When a pool robot's pump stops, dirt must not fall back out of its filter basket. This flap covers the basket's intake: suction lifts it, and it drops shut by itself.

Take the line of its fixing pegs as datum. The intake is 125 mm long and opens from 3.5 to 30.5 mm in front of that line, with a flat rim 2 mm wide. Three 3.2 mm pegs stand on the line, at the middle and 45 mm to each side. Two 2.9 mm screws pass it 30 mm to each side. A bar 7.2 mm wide, centred on the line, is screwed down until it stops 1.3 mm above the seat. The basket's walls stand 5.4 mm behind the line and nearly 40 mm in front.

Half the pump's 16 m³/h passes here, through a throat of 26 cm². Chlorinated water, 0 to 45 °C, with sand and twigs. Quantity: 40,000 a year, plus spares.

The flap must bend at a touch of flow and keep doing so in chlorine, so it is silicone sheet. A flat shape with five holes needs no mould; a steel-rule die cuts it from the roll.

I choose 1.5 mm. The bar then pinches it by 0.2 mm, and it still opens wide. The stream runs at 0.84 m/s and pushes with about 0.9 N, enough to bend the 31 mm free length right up at a modulus near 2 MPa. A 3 mm sheet would be eight times as stiff and would throttle the intake.

It measures 132 × 39 mm and overlaps the opening by 3.5 mm at the ends and 4 mm at the free edge. All five holes are 3 mm, so it grips the pegs and can't creep out from under the bar. The soft sheet's weak point is a full load of wet sand, which may make it sag into the opening. That needs a test.

CAD program (CadQuery, mm):

```python
"""Intake flap. A check valve: the stream lifts it, and it keeps the dirt in when the pump stops."""

import cadquery as cq

SLOT_X = 60
SLOT_Y = (66, 88)
FLAP_T = 1.5
FLAP_PEGS = (-45, 0, 45)
FLAP_PEG_Y = 60
FLAP_HOLE = 3
FLAP_SCREWS = (-30, 30)
FLAP_Y = (FLAP_PEG_Y - 4.6, SLOT_Y[1] + 6.5)
FLAP_HALF = SLOT_X + 6

result = (
    cq.Workplane("XY")
    .center(0, sum(FLAP_Y) / 2 - FLAP_PEG_Y)
    .rect(2 * FLAP_HALF, FLAP_Y[1] - FLAP_Y[0])
    .extrude(FLAP_T)
    .edges("|Z")
    .fillet(3)
    .cut(
        cq.Workplane("XY")
        .pushPoints([(x, 0) for x in FLAP_PEGS + FLAP_SCREWS])
        .circle(FLAP_HOLE / 2)
        .extrude(FLAP_T)
    )
)
```
